Behind the rear panel of a robot's base, a circuit board and four motor couplers need a holder that slides out with the panel for wiring. Measured forward from the panel's inner face, from its middle and up from the table, M3 screws come through the panel at 33 mm either side, 13 mm up. Screw heads 4 mm high stand on the panel 18 mm either side, 10 mm up, and harness passes between them. The board is 50 × 80 mm with holes on 38 × 70 mm; the couplers, 13 × 10.2 mm, snap into 2 mm sheet from below, with their leads, and are plugged by hand from above. A cell holder 18 mm across, 36 mm to the left as one faces forward and 32 mm up, reaches 54 mm forward from the panel. A motor begins 62 mm ahead, the base's walls stand 47 mm either side, its floor is 3.4 mm up and its roof 92. Dry indoor air; 400 a year.

The couplers need 2 mm sheet, so the whole holder is one laser-cut piece of 2 mm DC01 with three bends, zinc plated.

A shelf 88 mm wide carries the board. It lies 1.6 mm over the floor and 3 mm inside each wall, so it slides freely. At the panel it turns up into two lips with holes for M3 clinch nuts. At the height of the panel's screws these 4.2 mm holes start 1.9 mm from the bend, where 2 mm sheet wants 4 mm, and bending would pull them out of round. So they are cut at 3 mm, and drilled to 4.2 mm after bending and before plating. The 50 mm gap between the lips clears the panel's screw heads and the harness.

At the front a strip 60 mm wide rises to 50 mm and bends back over the board as a rack. Its upright ends 60 mm from the panel, 2 mm short of the motor. The rack has four windows of 13.2 × 10.4 mm, 14 mm apart, which leaves 3.6 mm of sheet between them. Feed leads reach the couplers from below and motor leads plug in from above, and the open right side lets a hand reach the board. On the left the cell holder leaves only 16 mm over the shelf.

The part in CadQuery (millimetres):

```python
"""Connector bracket. Comes out with the rear panel like a drawer: a shelf for the board, and over it a rack for the couplers.

x = 92 is the panel's inner face, and -x points forward; y = 0 is the panel's middle, and z = 0 the table."""

import cadquery as cq

CLINCH_HOLE = 4.2
BASE_REAR = 96
RECESS_DEPTH = 4
PLATE_T = 3
PANEL_X = BASE_REAR - RECESS_DEPTH + PLATE_T
SHELF_Z, SHELF_W, SHELF_FRONT, SHELF_LIP, SHELF_NOTCH, SHELF_SCREWS = 5, 88, 32, 18, 50, [(-33, 13), (33, 13)]
RACK_Z, RACK_W, RACK_END = 50, 60, 58
COUPLER_X, COUPLERS = 47, {"shoulder": -21, "lift": -7, "roll": 7, "elbow": 21}
COUPLER_PLAY = 0.2
BOARD_X = 61
BOARD_HOLES = [(x, y) for x in (-19, 19) for y in (-35, 35)]
STANDOFF_D = 4.2
PLUG_W = 13
PLUG_T = 9
SHEET_T = 2
BEND_R = 2

SHELF_REAR = PANEL_X - PLATE_T
STANDOFFS = [(BOARD_X + x, y) for x, y in BOARD_HOLES]
COUPLER_W, COUPLER_T = PLUG_W, PLUG_T + 1.2

t, start = SHEET_T, SHELF_FRONT + SHEET_T + BEND_R
outer_r = BEND_R + t

shelf = (
    cq.Workplane("XZ")
    .moveTo(start, SHELF_Z)
    .lineTo(SHELF_REAR - outer_r, SHELF_Z)
    .tangentArcPoint((outer_r, outer_r))
    .lineTo(SHELF_REAR, SHELF_LIP)
    .lineTo(SHELF_REAR - t, SHELF_LIP)
    .lineTo(SHELF_REAR - t, SHELF_Z + outer_r)
    .tangentArcPoint((-BEND_R, -BEND_R))
    .lineTo(start, SHELF_Z + t)
    .close()
    .extrude(SHELF_W / 2, both=True)
)
notch_l = BEND_R + 2 * t
notch = (  # leaves two lips, with room between them for the screw heads on the panel
    cq.Workplane("XY", origin=(SHELF_REAR - notch_l, 0, SHELF_Z))
    .box(notch_l, SHELF_NOTCH, SHELF_LIP, centered=(False, True, False))
)

rack = (
    cq.Workplane("XZ")
    .moveTo(BOARD_X, SHELF_Z)
    .lineTo(SHELF_FRONT + outer_r, SHELF_Z)
    .tangentArcPoint((-outer_r, outer_r))
    .lineTo(SHELF_FRONT, RACK_Z - outer_r)
    .tangentArcPoint((outer_r, outer_r))
    .lineTo(RACK_END, RACK_Z)
    .lineTo(RACK_END, RACK_Z - t)
    .lineTo(SHELF_FRONT + outer_r, RACK_Z - t)
    .tangentArcPoint((-BEND_R, -BEND_R))
    .lineTo(SHELF_FRONT + t, SHELF_Z + outer_r)
    .tangentArcPoint((BEND_R, -BEND_R))
    .lineTo(BOARD_X, SHELF_Z + t)
    .close()
    .extrude(RACK_W / 2, both=True)
)

coupler_holes = (
    cq.Workplane("XY", origin=(0, 0, RACK_Z))
    .pushPoints([(COUPLER_X, y) for y in COUPLERS.values()])
    .rect(COUPLER_W + COUPLER_PLAY, COUPLER_T + COUPLER_PLAY)
    .extrude(-t)
)
standoff_holes = (
    cq.Workplane("XY", origin=(0, 0, SHELF_Z + t))
    .pushPoints(STANDOFFS)
    .circle(STANDOFF_D / 2)
    .extrude(-t)
)
screw_holes = (  # near the bend: cut at 3 in the flat sheet, and drilled to size after bending
    cq.Workplane("YZ", origin=(SHELF_REAR, 0, 0))
    .pushPoints(SHELF_SCREWS)
    .circle(CLINCH_HOLE / 2)
    .extrude(-t)
)

result = (
    shelf.cut(notch)
    .union(rack)
    .cut(coupler_holes)
    .cut(standoff_holes)
    .cut(screw_holes)
)
```
